At the end of a robot's forearm, this body holds the drive that turns the tool about an upright axis. Datum: where the horizontal wrist axis crosses that upright axis.

- Wrist pin: a 100 mm flange with a 40 mm pilot and eight M8 screws on 78 mm, seated 87 mm to the near side.
- Reducer, from below: face 65 mm under the datum, spigot 126 × 20 mm, eight M8 on 143 mm.
- Motor, from above: face 15 mm over the datum, 130 mm square, pilot 110 mm, four M8 on 145 mm. A 32 × 45 × 7 shaft seal keeps grease from it.
- Levelling rod: a 25 mm pin, 180 mm toward the robot's far reach and 150 mm up, clamped over a length of 24 mm that starts 86 mm to the far side and runs inward.
- A cap covers a blind recess on the far side: 80 mm spigot, four M5 on 93 mm.
- On the far side too, from the datum: an M6 grease nipple for the reducer, 62 mm toward the far reach and 27 mm down; an M5 screw for a cable clip, 70 mm the other way and 50 mm down; a 6 mm pin hole, 58.5 mm down, for the gauge that sets the tool flange under the reducer to its zero.
- Load: 140 kg, centred 450 mm below, at up to 13 m/s² sideways; 500 N·m from the drive.
- As light as practical; 300 a year.

Seats on four sides, a lever and a grease room in one light body call for a casting: A356, sand-cast round two cores and treated to T6.

The middle is a block about 190 mm wide round the reducer's spigot, with a cored grease chamber above it. Over the block a channel 134 mm wide lets the 130 mm motor stand between two ears. The near ear carries the wrist pin, and the lever for the rod grows out of the far side.

The load's sideways pull makes 140 × 13 × 0.45 = 820 N·m at the pin's flange, and its weight adds 140 × 9.81 × 0.087 = 120 N·m. The eight M8 threads there are 19.5 mm deep, over twice their diameter, because aluminium threads are the weak side of that joint.

Motor and reducer share one axis, so the motor's side is clocked in a bore that is cut together with the reducer's seat.

The model, in CadQuery:

```python
"""Wrist housing, from the brief's datum: y is up, z points to the near side, and the robot's far reach is on -x."""

from math import acos, atan2, cos, degrees, hypot, radians, sin
import cadquery as cq

PITCH = {3: 0.5, 4: 0.7, 5: 0.8, 6: 1, 8: 1.25, 10: 1.5, 12: 1.75, 16: 2, 20: 2.5}
DRILL_POINT, PILOT_POINT = 0.18, 0.3  # heights of a 140 and a 118 degree point, in diameters; the second goes before a blind reamer
LEAD_IN = 0.8
EDGE_BREAK = 0.4  # at 45 degrees, on the cut edges that a hand or a lead meets
STOCK = 4
DRAFT, BLEND = 1.2, 4  # degrees; radius of a casting's inside corners
CENTRE = [(0, 0)]


class Holes:
    """Equal holes at spots of a plane, from level start to level end along its normal.

    drill and ream go through; tap and dowel are blind;
    pocket is a flat-bottomed recess, and seat one that fits, with a lead-in."""

    def __init__(self, kind, d, spots, start, end, plane="XY"):
        self.kind = kind
        self.d = d
        self.spots = spots
        self.start = start
        self.end = end
        self.plane = plane

    @property
    def depth(self):
        return abs(self.end - self.start)


def polar(r, angle):
    return r * cos(radians(angle)), r * sin(radians(angle))


def ring(d, count, first=0):
    return [polar(d / 2, first + 360 * k / count) for k in range(count)]


def grid(xs, ys):
    return [(x, y) for x in xs for y in ys]


def both(v):
    return -v, v


def belt(circles):
    """A sketch drawn anticlockwise round two circles (x, y, radius) like a belt."""
    (x0, y0, r0), (x1, y1, r1) = circles
    way = degrees(atan2(y1 - y0, x1 - x0))
    lean = degrees(acos((r0 - r1) / hypot(x1 - x0, y1 - y0)))

    def on(k, angle):
        x, y, r = circles[k]
        dx, dy = polar(r, angle)
        return x + dx, y + dy

    return (
        cq.Sketch()
        .segment(on(0, way - lean), on(1, way - lean))
        .arc(on(1, way - lean), on(1, way), on(1, way + lean))
        .segment(on(1, way + lean), on(0, way + lean))
        .arc(on(0, way + lean), on(0, way + 180), on(0, way - lean))
        .assemble()
    )


def drafted(sketch, up, down, level):
    """A cast body that leans in on both sides of its parting plane."""
    origin = (0, 0, level)
    upper = cq.Workplane("XY", origin=origin).placeSketch(sketch).extrude(up, taper=DRAFT)
    lower = cq.Workplane("XY", origin=origin).placeSketch(sketch).extrude(down, taper=DRAFT).mirror("XY", origin)
    return upper.union(lower)


def drilled_depth(holes):
    """How deep the drill's full diameter goes under a blind thread or dowel hole."""
    return holes.depth + (3 * PITCH[holes.d] if holes.kind == "tap" else 2)


def drill_size(holes):
    if holes.kind == "tap":
        return round(holes.d - PITCH[holes.d] + 0.01, 1)
    return holes.d - 0.3


def cutters(holes):
    """The bodies that a pattern of holes takes away."""
    r = holes.d / 2
    if holes.kind in ("seat", "ream", "dowel"):
        wall = [(r + LEAD_IN, 0), (r, LEAD_IN), (r, holes.depth)]
    else:
        wall = [(r, 0), (r, holes.depth)]
    floor = [(0, holes.depth)]
    if holes.kind in ("tap", "dowel"):
        core = drill_size(holes) / 2
        point = 2 * core * (DRILL_POINT if holes.kind == "tap" else PILOT_POINT)
        floor = [(core, holes.depth), (core, drilled_depth(holes)), (0, drilled_depth(holes) + point)]
    side = 1 if holes.end > holes.start else -1
    profile = [(x, side * h) for x, h in [(0, 0), *wall, *floor]]
    tool = cq.Workplane("XZ").polyline(profile).close().revolve(360, (0, 0, 0), (0, 1, 0)).val()
    return (
        cq.Workplane(holes.plane)
        .workplane(offset=holes.start)
        .pushPoints(holes.spots)
        .eachpoint(lambda loc: tool.moved(loc), True)
    )


FRONT_LEVER = (-180, 150)
SLIM_ZERO_PIN = 6


class Servo:
    def __init__(self, flange, pilot, circle, screw):
        self.flange = flange
        self.pilot = pilot
        self.circle = circle
        self.screw = screw


SMALL = Servo(130, 110, 145, 8)
PILOT_H = 4
PIVOT_BEARING = (50, 80, 20, 15.5)  # 32010
ROD_BEARING = (25, 47, 12)  # 6005-2RS
WRIST_SEAL = (32, 45, 7)
CLIP_THREAD = 12
CAP_D = 108
CAP_SPIGOT = 3
CAP_SPOTS = ring(93, 4, 45)
PIN_CIRCLE = 78
PIN_PILOT = 40
BELL_FACE = -128
LEVER_T = 24
LEVER_R = 28
ROD_EYE_T = 40
ROD_GAP = 1
ROD_OFFSET = ROD_EYE_T / 2 + ROD_GAP  # from a lever's face to its rod's middle
FRONT_ROD_Z = BELL_FACE + ROD_OFFSET
UPRIGHT = "ZX"
WRIST_HALF, WRIST_TOP, WRIST_BOTTOM, WRIST_EAR_R = 95, 15, -65, 56
WRIST_NEAR, WRIST_FAR = 87, FRONT_ROD_Z + ROD_OFFSET
WRIST_CHANNEL = SMALL.flange / 2 + 2
WRIST_PARTING = WRIST_FAR + LEVER_T / 2
WRIST_SPIGOT = (126, 20)
WRIST_SPOTS = ring(143, 8, 22.5)
WRIST_MOTOR_PILOT = Holes("seat", SMALL.pilot, CENTRE, WRIST_TOP, WRIST_TOP - PILOT_H - 1, UPRIGHT)
WRIST_SEAL_SEAT = Holes("seat", WRIST_SEAL[1], CENTRE, WRIST_MOTOR_PILOT.end, -15, UPRIGHT)
WRIST_MOTOR_THREADS = Holes("tap", SMALL.screw, ring(SMALL.circle, 4, 45), WRIST_TOP, WRIST_TOP - 16, UPRIGHT)
WRIST_REDUCER_SEAT = Holes("seat", WRIST_SPIGOT[0], CENTRE, WRIST_BOTTOM, WRIST_BOTTOM + WRIST_SPIGOT[1] + 1, UPRIGHT)
WRIST_REDUCER_THREADS = Holes("tap", 8, WRIST_SPOTS, WRIST_BOTTOM, WRIST_BOTTOM + 16, UPRIGHT)
WRIST_LEVER = [(-52, 8, 42), (*FRONT_LEVER, LEVER_R - 2)]
WRIST_CHAMBER = (118, 150, 24)
WRIST_GREASE = [Holes("tap", 6, [(-62, -27)], WRIST_FAR, WRIST_FAR + 10),  # the thread of a nipple, and the passage under it
                Holes("drill", 4, [(-62, -27)], WRIST_FAR, WRIST_FAR + 34)]
WRIST_ZERO = Holes("dowel", SLIM_ZERO_PIN, [(0, -CAP_D / 2 - 4.5)], WRIST_FAR, WRIST_FAR + 8)  # a gauge with two pins joins it to a hole in the tool flange, under the reducer
WRIST_CLIP_THREAD = Holes("tap", 5, [(70, -50)], WRIST_FAR, WRIST_FAR + CLIP_THREAD)
WRIST_PIN_SEAT = Holes("seat", PIN_PILOT, CENTRE, WRIST_NEAR, WRIST_NEAR - 7)
WRIST_PIN_THREADS = Holes("tap", 8, ring(PIN_CIRCLE, 8), WRIST_NEAR, WRIST_NEAR - 19.5)
WRIST_CAP_SEAT = Holes("seat", PIVOT_BEARING[1], CENTRE, WRIST_FAR, WRIST_FAR + CAP_SPIGOT + 1)
WRIST_CAP_THREADS = Holes("tap", 5, CAP_SPOTS, WRIST_FAR, WRIST_FAR + 12)
WRIST_LEVER_PIN = Holes("ream", ROD_BEARING[0], [FRONT_LEVER], WRIST_FAR, WRIST_FAR + LEVER_T)
WRIST_LEVER_FACE = Holes("pocket", 70, [FRONT_LEVER], WRIST_LEVER_PIN.end + STOCK, WRIST_LEVER_PIN.end)
WRIST_TIE_HOLES = [Holes("drill", 8, [(-104, 66), (-132, 97)], WRIST_LEVER_PIN.end + STOCK, WRIST_FAR - STOCK),  # for the fixtures
                   Holes("drill", 8, grid(both(40), both(WRIST_HALF - 9)), WRIST_TOP + 2 * STOCK, WRIST_BOTTOM - 6, UPRIGHT)]


def wrist_body():
    """A block round the reducer's seat, an ear on each side, and the lever for the front rod."""
    near, far = WRIST_NEAR + STOCK - WRIST_PARTING, WRIST_PARTING - WRIST_FAR + STOCK
    bottom, top = WRIST_BOTTOM - 6, WRIST_TOP + STOCK + 3
    block = (
        cq.Sketch()
        .push([(0, (bottom + top) / 2)])
        .rect(2 * (WRIST_HALF + 2), top - bottom)
        .reset()
        .vertices()
        .fillet(12)
    )
    ear = cq.Sketch().circle(WRIST_EAR_R + 3)
    return (
        drafted(block, near, far, WRIST_PARTING)
        .union(drafted(ear, near, far, WRIST_PARTING))
        .union(drafted(belt(WRIST_LEVER), far, far, WRIST_PARTING))
    )


def wrist_room():
    """Two cores: the grease chamber over the reducer, and the channel between the ears."""
    width, length, radius = WRIST_CHAMBER
    floor, roof = WRIST_REDUCER_SEAT.end + 6, WRIST_SEAL_SEAT.end
    chamber = (
        cq.Workplane(UPRIGHT, origin=(0, floor, 0))
        .rect(width, length)
        .extrude(roof - floor)
        .edges("|Y")
        .fillet(radius)
        .faces("|Y")
        .edges()
        .fillet(BLEND)
    )
    mouth = (
        cq.Workplane(UPRIGHT, origin=(0, WRIST_BOTTOM - 10, 0))
        .circle(WRIST_SPIGOT[0] / 2 - STOCK)
        .extrude(roof - WRIST_BOTTOM + 10)
    )
    base = WRIST_TOP + STOCK + 3
    channel = (
        cq.Workplane(UPRIGHT, origin=(0, base, 0))
        .rect(2 * (WRIST_CHANNEL - STOCK), 2 * (WRIST_EAR_R + 8))
        .extrude(WRIST_EAR_R + 8 - base)
    )
    return chamber.union(mouth).union(channel)


# the near, far and bottom faces are machined
machined = cq.Workplane("XY", origin=(0, WRIST_BOTTOM, WRIST_FAR)).box(
    1000, 1000, WRIST_NEAR - WRIST_FAR, centered=(True, False, False)
)
channel = (
    cq.Workplane(UPRIGHT, origin=(0, WRIST_TOP, 0))
    .rect(2 * WRIST_CHANNEL, 2 * WRIST_CHANNEL + 20)
    .extrude(120 - WRIST_TOP)
    .edges("|Y")
    .fillet(10)
)

part = (
    wrist_body()
    .cut(wrist_room())
    .intersect(machined)
    .faces(">Z or <Z")
    .edges()
    .chamfer(EDGE_BREAK)
    .cut(channel)
)
for holes in (WRIST_MOTOR_PILOT, WRIST_SEAL_SEAT, WRIST_MOTOR_THREADS, WRIST_REDUCER_SEAT, WRIST_REDUCER_THREADS, WRIST_PIN_SEAT, WRIST_PIN_THREADS,
              WRIST_CAP_SEAT, WRIST_CAP_THREADS, WRIST_LEVER_FACE, WRIST_LEVER_PIN, *WRIST_GREASE, WRIST_CLIP_THREAD, WRIST_ZERO, *WRIST_TIE_HOLES):
    part = part.cut(cutters(holes))

result = part
```
